Design the piston for an air-cooled diesel: iron bore 86, stroke 72, 3,000 rpm, compression about 19:1. Peak pressure is 70 bar, or 40.7 kN on the crown. Heights are from the pin's axis.

- The pin is 23 x 70, held by DIN 472 circlips. The rod's small end is 26 wide and 35 across.
- There are two compression rings 2 high and an oil ring 4 high, all 3.5 deep radially.
- At top dead centre the flat head is 44 up. Its valve pockets add 1.5 cm³. The injector's nozzle, 7 across, dips 1.2 below the head, 8 to one side of the bore's axis, square to the pin. The combustion bowl belongs in the piston.
- At bottom dead centre the crank's axis is 82 down. Its counterweights, of 64.5 radius, then swing up under the piston, 15 to 36 either side of the rod's middle.

Oil reaches the piston by splash. The crown runs much hotter than the skirt. We build 3,000 engines a year.

AlSi12CuNiMg, the usual piston alloy, keeps the moving mass low and carries heat from the crown to the rings. At 3,000 a year a gravity die pays. Skirt, ring belt and bowl are then turned and the pin's bore reamed.

The bowl's floor is 8 thick and spans 27 between the bosses, so 70 bar bends it to about 7 x 27² / (2 x 8²) = 40 MPa. A diesel's crown runs at 250 to 300 C, and after long heat at 260 C a common casting alloy such as A356 yields at about 35 MPa. AlSi12CuNiMg holds about twice as much there, 70 MPa.

The crown is 43 above the pin, 1 mm short of the head. A bowl of 43 x 11 holds 15.3 cm³. With 5.8 in the gap, 1.5 in the pockets and 0.6 round the top land, that makes 23.2 cm³ for 418 swept, or 19:1.

Cold play grows with heat: 0.16 at the skirt's foot, 0.34 at its top and 0.6 at the ring belt. Flats over the pin's ends leave room where the bosses swell.

Each boss carries about 21 mm of pin: 40.7 kN / (2 x 21 x 23 mm²) = 42 MPa.

The skirt reaches 26 below the pin to guide the piston. Arches of 66.5 radius clear the counterweights by 2 mm. Four 2.5 mm holes drain the oil ring's groove.

The model, in build123d:

```python
"""Piston, gravity cast in AlSi12CuNiMg."""

from collections import namedtuple
from math import acos, atan2, cos, degrees, dist, radians, sin, tan
from build123d import *

BORE, STROKE, ROD_CENTRES, CROWN = 86, 72, 118, 43
THROW = STROKE / 2
PIN_D = 23
ADD, CUT, KEEP = Mode.ADD, Mode.SUBTRACT, Mode.INTERSECT


def polar(r, angle, about=(0, 0)):
    return about[0] + r * cos(radians(angle)), about[1] + r * sin(radians(angle))


def corners(w, h, about=(0, 0)):
    return [(about[0] + i * w / 2, about[1] + j * h / 2) for i, j in ((1, -1), (1, 1), (-1, 1), (-1, -1))]


def disc(d, about=(0, 0), bore=0):
    circle = lambda size: Wire.make_circle(size / 2, Plane(origin=about))
    return Face(circle(d), [circle(bore)] if bore else [])


def joined(arcs):
    """The face inside a chain of arcs (start, middle, end) and points, with straight lines between them."""
    edges = []
    for arc, following in zip(arcs, arcs[1:] + arcs[:1]):
        if len(arc) > 1:
            edges.append(Edge.make_three_point_arc(*arc) if len(arc) == 3 else Edge.make_line(*arc))
        if (Vector(arc[-1]) - Vector(following[0])).length > 1e-6:
            edges.append(Edge.make_line(arc[-1], following[0]))
    face = Face(Wire(edges))
    return face if face.normal_at().Z > 0 else -face


def corner_arc(before, corner, after, r):
    a, b = (before - corner).normalized(), (after - corner).normalized()
    half = acos(a.dot(b)) / 2
    return corner + a * (r / tan(half)), corner + (a + b).normalized() * (r / sin(half) - r), corner + b * (r / tan(half))


def corner_cut(before, corner, after, size):
    if size > 0:
        return corner_arc(before, corner, after, size)
    return [corner - (p - corner).normalized() * size for p in (before, after)] if size else [corner]


def corner_cuts(points):
    p = [Vector(q[0], q[1]) for q in points]
    return [corner_cut(p[k - 1], p[k], p[(k + 1) % len(p)], sum(q[2:])) for k, q in enumerate(points)]


def outline(*points):
    """A polygon; a third number rounds that corner, or chamfers it if negative."""
    return joined(corner_cuts(points))


def oblong(w, h, r=0, about=(0, 0)):
    return outline(*[(*p, r) for p in corners(w, h, about)])


def span(u0, u1, v0, v1, r=0):
    return oblong(abs(u1 - u0), abs(v1 - v0), r, ((u0 + u1) / 2, (v0 + v1) / 2))


def belt(circles, inset=0):
    """The outline that runs anticlockwise round circles (u, v, r); a negative r is a hollow corner."""
    cs = [((u, v), r - inset) for u, v, r in circles]
    normals = [degrees(atan2(b[1] - a[1], b[0] - a[0]) - acos((ra - rb) / dist(a, b))) for (a, ra), (b, rb) in zip(cs, cs[1:] + cs[:1])]
    arcs = []
    for k, (centre, r) in enumerate(cs):
        turn = (normals[k] - normals[k - 1]) % 360 - (360 if r < 0 else 0)
        arcs.append([polar(r, normals[k - 1] + turn * f, centre) for f in (0, 0.5, 1)])
    return joined(arcs)


def box_circles(w, h, r, about=(0, 0)):
    return [(*p, r) for p in corners(w - 2 * r, h - 2 * r, about)]


def pad(plane, faces, start, end, mode=ADD):
    faces = faces if isinstance(faces, list) else [faces]
    add([Solid.extrude(plane.offset(start) * face, plane.z_dir * (end - start)) for face in faces], mode=mode)


def along_x(faces, start, end, mode=ADD):
    """Extrudes a sketch in (y, z)."""
    pad(Plane.YZ, faces, start, end, mode)


def along_z(faces, start, end, mode=ADD):
    """Extrudes a sketch in (x, y)."""
    pad(Plane.XY, faces, start, end, mode)


def turned(profile, plane=Plane.XY, mode=ADD):
    """Revolves a profile of (radius, height) about the plane's normal."""
    add(plane * Solid.revolve(Plane.XZ * outline(*profile), 360, Axis.Z), mode=mode)


def stepped(start, *steps, bore=0):
    """The profile of a shaft: each step is (diameter, where it ends)."""
    points = [(bore / 2, start)]
    for d, end in steps:
        points += [(d / 2, start), (d / 2, end)]
        start = end
    return points + [(bore / 2, start)]


def level_edges(solid, z):
    return [e for e in solid.edges() if all(abs(e.position_at(f).Z - z) < 1e-4 for f in (0, 0.5, 1))]


def inside_corners(solid):
    """The sharp, hollow edges of a solid."""
    sides = {}
    for face in solid.faces():
        for edge in face.edges():
            sides.setdefault(edge, []).append(face)
    return [e for e, faces in sides.items() if faces[0].normal_at(e @ 0.5).cross(faces[-1].normal_at(e @ 0.5)).dot(e % 0.5) < -0.2]


def blend(builder, r, where=lambda p: True):
    """Fillets the inside corners of a casting, forging or moulding; where picks them by their middles."""
    fillet([e for e in inside_corners(builder.part) if where(e @ 0.5)], r)


def drafted(plane, circles, root, tip, draft=1.5, edge=0):
    """A cast boss or core between two heights over a plane; it has its size at the tip and widens toward the root."""
    grow = abs(tip - root) * tan(radians(draft))
    if len(circles) == 1:
        u, v, r = circles[0]
        return plane * Pos(u, v) * Solid.revolve(Plane.XZ * outline((0, root), (r + grow, root), (r, tip, edge), (0, tip)), 360, Axis.Z)
    block = Solid.make_loft([Pos(0, 0, z) * belt(circles, inset).outer_wire() for z, inset in ((root, -grow), (tip, 0))], True)
    return plane * (block.fillet(edge, level_edges(block, tip)) if edge else block)


def draft_z(circles, root, tip, draft=1.5, edge=0):
    return drafted(Plane.XY, circles, root, tip, draft, edge)


Holes = namedtuple("Holes", "kind d depth mouths way pitch", defaults=[None])
PITCH = {4: 0.7, 5: 0.8, 6: 1, 8: 1.25, 10: 1.5, 12: 1.75, 20: 2.5}
DRILL_POINT, REAM_STOCK = 140, 0.2
STOCK = 1.2


def drilled(holes):
    """Diameter and depth of the drill that makes a hole, or goes before its tap or reamer."""
    if holes.kind == "tap":
        pitch = holes.pitch or PITCH[holes.d]
        return round(holes.d - pitch + 0.01, 1), holes.depth + 2 * pitch
    return (round(holes.d - REAM_STOCK, 1) if holes.d < 13 else round(holes.d) - 0.5, holes.depth + 1) if holes.kind == "ream" else (holes.d, holes.depth)


def machine(*sets):
    """Cuts sets of holes."""
    cutters = []
    for holes in sets:
        r, (core, depth) = holes.d / 2, drilled(holes)
        profile = stepped(0, (holes.d, -holes.depth if holes.kind == "face" else holes.depth))
        if holes.kind in ("drill", "ream", "tap"):
            profile[-1:] = [(core / 2, holes.depth), (core / 2, depth)] * (core < 2 * r) + [(0, depth + core / 2 / tan(radians(DRILL_POINT / 2)))]
        cutter = Solid.revolve(Plane.XZ * outline(*profile), 360, Axis.Z)
        cutters += [Plane(origin=mouth, z_dir=holes.way) * cutter for mouth in holes.mouths]
    add(cutters, clean=False, mode=CUT)


WEB_R = 64.5
RING_H = 2
OIL_RING_H = 4
RING_FLOOR = BORE - 8
SKIRT = -26
RING_GROOVES = [(CROWN - 10, RING_H), (CROWN - 16, RING_H), (CROWN - 24, OIL_RING_H)]
BOWL_D, BOWL_DEPTH, CIRCLIP_X, CIRCLIP_GROOVE = 43, 11, 35, (PIN_D + 1.2, 1.3)  # 19:1 with the gasket's gap and the valve pockets
SKIRT_TOP, PISTON_R = CROWN - 27, [(BORE - play) / 2 for play in (0.16, 0.34, 0.6)]  # cold play at the skirt's foot, at its top and at the ring belt
PISTON_FORM = [(0, SKIRT), (PISTON_R[0], SKIRT, -0.6), (PISTON_R[1], SKIRT_TOP), (PISTON_R[2], SKIRT_TOP + 1), (PISTON_R[2], CROWN, -0.4),
               (BOWL_D / 2, CROWN), (BOWL_D / 2, CROWN - BOWL_DEPTH, 5), (0, CROWN - BOWL_DEPTH)]
PIN_RELIEF, SKIRT_ARCH = (BORE / 2 - 1, 40), (2 * WEB_R + 4, (0, THROW - ROD_CENTRES))  # flats where the pin's bosses swell the skirt; arches that clear the crank's weights
OIL_RETURNS = [Holes("drill", 2.5, 10, [Vector(*polar(RING_FLOOR / 2, a), RING_GROOVES[2][0] + OIL_RING_H / 2)], -Vector(polar(1, a))) for a in (70, 110, 250, 290)]


def piston_casting():
    """The origin is on the pin."""
    low = SKIRT - STOCK
    with BuildPart() as piston:
        add(draft_z([(0, 0, BORE / 2 + STOCK)], low, CROWN + STOCK, 1))
        turned([(0, low), (39.5, low), (38, 9, 6), (33, 16, 4), (32, 24, 4), (0, 24)], mode=CUT)
        add(draft_z(box_circles(28, 33, 6, (28.5, 0)), 25, -15.8, 1.5, 5) & draft_z([(0, 0, 41)], low, CROWN, 0))  # pin boss
        blend(piston, 2)
        split(bisect_by=Plane.YZ)
        mirror(about=Plane.YZ)
    return piston.part


with BuildPart() as piston:
    add(piston_casting())
    turned(PISTON_FORM, mode=KEEP)
    along_x([disc(PIN_D), disc(*SKIRT_ARCH)], -BORE, BORE, CUT)
    for s in (-1, 1):
        along_x(span(-PIN_RELIEF[1], PIN_RELIEF[1], SKIRT, SKIRT_TOP - 1), s * PIN_RELIEF[0], s * BORE, CUT)
        along_x(disc(CIRCLIP_GROOVE[0]), s * CIRCLIP_X, s * (CIRCLIP_X + CIRCLIP_GROOVE[1]), CUT)
    for z, height in RING_GROOVES:
        along_z(disc(BORE, bore=RING_FLOOR), z, z + height + 0.05, CUT)
    machine(*OIL_RETURNS)

result = piston.part
```
